- Roof and right-hand end of a rotary indexer's motor cover, with the service openings. 400 a year.
- Datum: x right from the spindle's axis, y back from the work face, z up from the table.
- It fits between front and back sheets, inner faces y 35.5 and 177.5. The floor's top is z 12.5; the floor meets the front in a 2.5 mm inside radius.
- It starts at a flange, x 100.6, top z 223. Inside, an oil cup at x 235 to 277 reaches z 260. Outer limits: z 265, x 412.
- Openings, all centred on y 106.5 (size across y last): step x 145, 50 × 107; roof x 301, 168 × 102; end z 137.5, 204 high × 104.
- Gasketed lids over them take 6, 8 and 12 M5 screws.
- A 140 g air valve hangs inside at x 192.5: two M4 screws, y 50 and 82, z 242. Its top is at z 262.3.
- Flood coolant and chips outside; joints must be tight.

The roof must be low at the flange and high over the valve and the oil cup, then close the end. One strip of 2.5 mm mild steel with three bends does all of it, so no seam crosses the roof. It is laser-cut, bent to an inner radius of one thickness, welded in and painted.

- **Width:** 142 mm, to fit between the front and back sheets, where both long edges are welded.
- **Step:** the roof rises from 223 to 265 mm, which puts its upper face 5 mm above the oil cup and its underside 0.2 mm above the valve. The upright between the two levels also carries the valve, on two 4.5 mm holes. Their play lets the valve sit 0.25 mm lower where a bend has used up the gap above it.
- **End wall:** it stands on the floor. Its lower front corner is rounded 2.5 mm to sit in the floor's bend; a square corner would hold it off.
- **Openings:** 8 mm corners. Rims of 17.5 to 20 mm remain along the strip's edges for gaskets and screws.
- **Screw points:** 26 holes of 6.4 mm take closed-end pressed nuts, since the sheet itself would give an M5 screw only three threads.

The part in CadQuery (millimetres):

```python
"""Cover top."""

import cadquery as cq

BODY_RIGHT = 92
WALL = 2.5
CLINCH_D = 6.4
VALVE_D = 4.5
MOUNT_AT = BODY_RIGHT + 1.6
MOUNT_T = 7
COVER_AT = MOUNT_AT + MOUNT_T
COVER_FRONT, COVER_BACK, COVER_BOTTOM, COVER_STEP, COVER_TOP, RISER, COVER_END = 33, 180, 10, 223, 265, 190, 412
COVER_X, COVER_Y, COVER_Z = (RISER + COVER_END) / 2, (COVER_FRONT + COVER_BACK) / 2, (COVER_BOTTOM + COVER_TOP) / 2
LID_OPENING = (168, 102)
PANEL_OPENING = (104, 204)


def grid(us, vs):
    return [(u, v) for u in us for v in vs]


LID_PLACES = grid((COVER_X - 79, COVER_X, COVER_X + 79), (COVER_Y - 59.5, COVER_Y + 59.5)) + grid((COVER_X - 92, COVER_X + 92), (COVER_Y,))
PANEL_PLACES = grid((COVER_Y - 61, COVER_Y + 61), [COVER_Z + z for z in (-100, -50, 0, 50, 100)]) + grid((COVER_Y,), (COVER_Z - 111, COVER_Z + 111))
STEP_X = 145
STEP_OPENING = (50, 107)
STEP_PLACES = grid((STEP_X - 33, STEP_X + 33), (COVER_Y - 36, COVER_Y + 36)) + grid((STEP_X,), (COVER_Y - 61.5, COVER_Y + 61.5))
VALVE_PLACES = grid((242,), (50, 82))

INNER_FRONT, INNER_BACK, INNER_FLOOR = COVER_FRONT + WALL, COVER_BACK - WALL, COVER_BOTTOM + WALL


def top(z):
    return cq.Workplane("XY", origin=(0, 0, z))


def right(x):
    return cq.Workplane("YZ", origin=(x, 0, 0))


def left(x):  # places are (z, y)
    return cq.Workplane("ZY", origin=(x, 0, 0))


def window(plane, centre, size):
    """An opening through the sheet under a plane, with rounded corners."""
    outline = cq.Sketch().rect(*size).vertices().fillet(8)
    return plane.center(*centre).placeSketch(outline).extrude(-WALL)


def holes(plane, places, d):
    """Like holes through the sheet under a plane."""
    return plane.pushPoints(places).circle(d / 2).extrude(-WALL)


# The section of the sheet, with sharp bends
SECTION = [
    (COVER_AT, COVER_STEP),
    (RISER, COVER_STEP),
    (RISER, COVER_TOP),
    (COVER_END, COVER_TOP),
    (COVER_END, INNER_FLOOR),
    (COVER_END - WALL, INNER_FLOOR),
    (COVER_END - WALL, COVER_TOP - WALL),
    (RISER + WALL, COVER_TOP - WALL),
    (RISER + WALL, COVER_STEP - WALL),
    (COVER_AT, COVER_STEP - WALL),
]

# Bends: x, z, radius; the inner radius is one thickness
BENDS = [
    (RISER, COVER_STEP, WALL),
    (RISER + WALL, COVER_STEP - WALL, 2 * WALL),
    (RISER + WALL, COVER_TOP - WALL, WALL),
    (RISER, COVER_TOP, 2 * WALL),
    (COVER_END - WALL, COVER_TOP - WALL, WALL),
    (COVER_END, COVER_TOP, 2 * WALL),
]

part = cq.Workplane("XZ", origin=(0, INNER_BACK, 0)).polyline(SECTION).close().extrude(INNER_BACK - INNER_FRONT)
for x, z, r in BENDS:
    part = part.edges(cq.selectors.NearestToPointSelector((x, COVER_Y, z))).fillet(r)

# The lower front corner of the end
part = part.edges(cq.selectors.NearestToPointSelector((COVER_END - WALL / 2, INNER_FRONT, INNER_FLOOR))).fillet(WALL)

result = (
    part
    .cut(window(top(COVER_STEP), (STEP_X, COVER_Y), STEP_OPENING))
    .cut(window(top(COVER_TOP), (COVER_X, COVER_Y), LID_OPENING))
    .cut(window(right(COVER_END), (COVER_Y, COVER_Z), PANEL_OPENING))
    .cut(holes(top(COVER_TOP), LID_PLACES, CLINCH_D))
    .cut(holes(right(COVER_END), PANEL_PLACES, CLINCH_D))
    .cut(holes(top(COVER_STEP), STEP_PLACES, CLINCH_D))
    .cut(holes(left(RISER), VALVE_PLACES, VALVE_D))
)
```
